Between a robot's forearm and its wrist sits a housing that carries the first wrist reducer; 1,000 are needed a year. Distances run forward from the forearm's front face, which is 246 mm across with a 176 mm bore 8 mm deep and twelve M10 threads on a 213 mm circle. The reducer's flange, 236 mm across, seats at 113 mm, with twelve M10 bolts on the same circle, turned by 15°. Its 190 mm body reaches back to 69 mm, and its rotating 60 mm input to 44 mm. The reducer runs in oil, which must stay out of the forearm and be filled and drained from outside. A plate with a zeroing gauge has to be fixed outside, around 91 mm. Its underside lies 119 mm from the axis, 21° from the top towards the robot's left; it has two M5 screws, at 85 and 97 mm, and two 4 mm dowels, at 76 and 106 mm. The wrist and its load tilt the joint with 2,100 N m at rest and 4,750 N m at the peak.

Weight this far out loads the whole arm, so the housing is A356. It is sand-cast as a thick tube on one waisted core and turned all over.

A wall from 42 to 56 mm closes off the oil, with a seat for a 60 × 75 × 8 shaft seal round the reducer's input. Two M16 ports serve for filling and draining. In front of the wall a 190.13 mm bore takes the reducer's body. The reducer's flange is bedded in liquid sealant, or oil would creep under it into the bolt holes that lead to the forearm. The outside follows the forearm at 246 mm. That leaves 28 mm of metal, and even 4,750 N m bends it with only some 6 MPa, bolt holes counted.

The bolts to the forearm pass right through. Their heads sink 35 mm, below the reducer's flange, and the counterbores leave 2.9 mm to the reducer's bore. Each bolt sees at most 4 × 4,750 / (12 × 0.213) = 7.4 kN. A milled flat carries the gauge plate with two M5 threads and two reamed dowel holes.

The model, in build123d:

```python
"""Wrist root.

z runs forward from the forearm's front face, x to the robot's left and y up.
A4 is the first axis of the wrist.
"""

from collections import namedtuple
from math import cos, radians, sin
from build123d import *

SNUG = 0.005
SLIP = 0.04
RUN = 0.12
LEAD_IN = 0.5
PITCH, FINE = {3: 0.5, 4: 0.7, 5: 0.8, 6: 1, 8: 1.25, 10: 1.5, 12: 1.75, 16: 2, 20: 2.5, 24: 3}, {10: 1, 12: 1.5, 16: 1.5, 18: 1.5}
CLEAR = {3: 3.4, 4: 4.5, 5: 5.5, 6: 6.6, 8: 9, 10: 11, 12: 13.5, 16: 17.5, 24: 26}
Seat = namedtuple("Seat", "face d top bottom cored fit", defaults=(0, False))  # a round cut in a casting
Round = namedtuple("Round", "outside inside", defaults=((),))


class Holes(namedtuple("Holes", "face at d depth kind seat above fine", defaults=("plain", None, 0, False))):
    """kind: plain, tap, tap through, ream or notch."""

    @property
    def pitch(self):
        return (FINE if self.fine else PITCH)[self.d] if self.kind.startswith("tap") else 0


class Bearing(namedtuple("Bearing", "bore d width")):
    @property
    def seat(self):
        """The housing's bore, K7."""
        return self.d - SNUG


Seal = namedtuple("Seal", "shaft d width")  # DIN 3760


def up(z, x=0, y=0):
    return Plane((x, y, z), (1, 0, 0), (0, 0, 1))


def polar(r, angle):
    return r * cos(radians(angle)), r * sin(radians(angle))


def circle(d, count, first=0):
    return [polar(d / 2, first + 360 * k / count) for k in range(count)]


def radial(r, z, angle, slope=0):
    """A face that looks away from the z axis."""
    return Plane((*polar(r, angle), z), (*polar(1, angle + 90), 0), (*polar(1, angle), slope))


def stepped(start, *steps, bore=False):
    """The outline of a shaft or bore from (diameter, end) steps, with a lead-in on every outer corner."""
    way, points = (-1 if bore else 1), []
    for k, (d, end) in enumerate(steps):
        first = k == 0 or way * (d - steps[k - 1][0]) > 3 * LEAD_IN
        last = k == len(steps) - 1 or way * (d - steps[k + 1][0]) > 3 * LEAD_IN
        points += [(d - way * 2 * LEAD_IN, start), (d, start + LEAD_IN)] if first else [(d, start)]
        points += [(d, end - LEAD_IN), (d - way * 2 * LEAD_IN, end)] if last else [(d, end)]
        start = end
    return tuple(points)


def bored(start, *steps):
    return stepped(start, *steps, bore=True)


def pilot(d):
    """The bore for a bought unit's spigot, with play for the scatter of its milling; the bolts carry the load."""
    return d + round(d / 1500, 2)


def port(face, size, depth, above=0):
    """A fine thread through a wall, for a screw plug."""
    return Holes(face, CENTRE, size, depth, "tap through", above=above, fine=True)


def tapped(holes, face, size, depth, kind="tap"):
    """Tapped holes in a face, in the pattern of the piece that is screwed to it."""
    return Holes(face, holes.at, size, depth, kind)


CENTRE = [(0, 0)]
Cyclo = namedtuple("Cyclo", "flange flange_end body length carrier bearing bolts ratio")
CYCLO_PILOT = 6
CYCLO_SHAFT = 60
CYCLO = Cyclo(236, 30, 190, 74, 156, Bearing(156, 188, 18), Holes(up(-CYCLO_PILOT), circle(213, 12, 15), CLEAR[10], 24, seat=(17, 11)), 118)
ROOT_CYCLO = CYCLO._replace(flange_end=40, length=84, bearing=Bearing(148, 188, 28), bolts=CYCLO.bolts._replace(depth=34, seat=(17, 21)))
GAUGE_T = 15
NOTCH_D = 6
HOLDER_PIN = 80
HOLDER_SPAN = 30
HOLDER_FLAT = 53
HOLDER_DOWEL, HOLDER_DOWEL_IN = (4, 20), 8  # their holes are reamed through holder and housing while screwed together, and the two stay a pair
HOLDER_HOLES = [Holes(up(GAUGE_T, 0, HOLDER_SPAN / 2), [(0, -6), (0, 6)], CLEAR[5], GAUGE_T), Holes(up(GAUGE_T, 0, HOLDER_PIN), CENTRE, 10, GAUGE_T, "tap through"),
                Holes(up(GAUGE_T), [(0, 0), (0, HOLDER_SPAN)], HOLDER_DOWEL[0], GAUGE_T, "ream")]


def holder_seat(face):
    return Seat(Plane(face.location * Pos(0, HOLDER_SPAN / 2)), HOLDER_FLAT, 8, 0)


def holder_holes(face):
    return [tapped(HOLDER_HOLES[0], holder_seat(face).face, 5, 11.5), tapped(HOLDER_HOLES[2], face, HOLDER_DOWEL[0], HOLDER_DOWEL_IN + 1, "ream")]


ROOT_D, ROOT_L, ROOT_SPIGOT, ROOT_SEAM = 246, 113, 176, 51
ROOT_WALL, ROOT_SEAL = (42, 56), Seal(CYCLO_SHAFT, 75, 8)  # a wall with a shaft seal closes the gear room of A4
A4_HOLDER_AT = 69
A4_HOLDER_R = 119
A4_HOLDER_Z = 76
A4_HOLDER, ROOT_PLUGS = radial(A4_HOLDER_R, A4_HOLDER_Z, A4_HOLDER_AT), [port(radial(ROOT_D / 2, 62, a), 16, 32) for a in (15, 285)]
ROOT_HOLES = [Holes(up(ROOT_L), circle(213, 12), CLEAR[10], ROOT_L, seat=(17, 35)), tapped(ROOT_CYCLO.bolts, up(ROOT_L), 10, 25), *holder_holes(A4_HOLDER), *ROOT_PLUGS]
ROOT = Round(stepped(-5, (ROOT_SPIGOT - RUN - SLIP, 0), (ROOT_D, ROOT_SEAM), (ROOT_D - 3, ROOT_SEAM + 2), (ROOT_D, 108), (240, ROOT_L)),
             bored(-5, (160, ROOT_WALL[0]), (66, ROOT_WALL[1] - ROOT_SEAL.width), (ROOT_SEAL.d, ROOT_WALL[1]), (184, 66), (pilot(ROOT_CYCLO.body), ROOT_L)))


def polygon(face, points):
    """A third number at a corner is its radius."""
    with BuildSketch(face) as outline:
        with BuildLine():
            Polyline(*[p[:2] for p in points], close=True)
        make_face()
        for x, y, radius in (p for p in points if len(p) == 3):
            fillet(outline.vertices().sort_by_distance((x, y, 0))[0], radius)
    return outline.sketch


def turn(points, face=Plane.XY, mode=Mode.ADD, arc=360):
    """Revolves an outline of (diameter, height) about the normal of a face."""
    outline = polygon(Plane(face.origin, face.x_dir, -face.y_dir), [(d / 2, *rest) for d, *rest in points])
    return revolve(outline, Axis(face.origin, face.z_dir), arc, mode=mode)


def turn_round(piece):
    bore = piece.inside or ((0, piece.outside[0][1]), (0, piece.outside[-1][1]))
    turn(list(dict.fromkeys([*piece.outside, *bore[::-1]])))


def cutter(points):
    with BuildPart() as tool:
        turn([(0, points[0][1]), *points, (0, points[-1][1])])
    return tool.part.solid()


def drill(*patterns):
    """Holes with their counterbores; under a thread the core hole goes 3 pitches deeper."""
    tools = []
    for h in patterns:
        mouth = [(h.seat[0], h.above), (h.seat[0], -h.seat[1]), (h.d, -h.seat[1])] if h.seat else [(h.d, h.above)]
        if h.kind == "notch":
            mouth = [(d, (d - NOTCH_D) / 2 - 0.05) for d in (NOTCH_D + 2, h.d)]
        core = [(h.d - h.pitch, -h.depth), (h.d - h.pitch, -h.depth - 3 * h.pitch)] if h.kind == "tap" else []
        tool = cutter([*mouth, (h.d, -h.depth), *core])
        tools += [tool.moved(h.face.location * Pos(x, y)) for x, y in h.at]
    add(tools, mode=Mode.SUBTRACT, clean=False)


def machine(*seats):
    """Faces and bores; a bore that fits has a lead-in."""
    for s in seats:
        mouth = [(s.d + 2 * LEAD_IN, s.top), (s.d, s.top - LEAD_IN)] if s.fit else [(s.d, s.top + 1)]
        add(cutter([*mouth, (s.d, s.bottom)]).moved(s.face.location), mode=Mode.SUBTRACT, clean=False)


with BuildPart() as root:
    turn_round(ROOT)
    machine(holder_seat(A4_HOLDER))
    drill(*ROOT_HOLES)

result = root.part
```
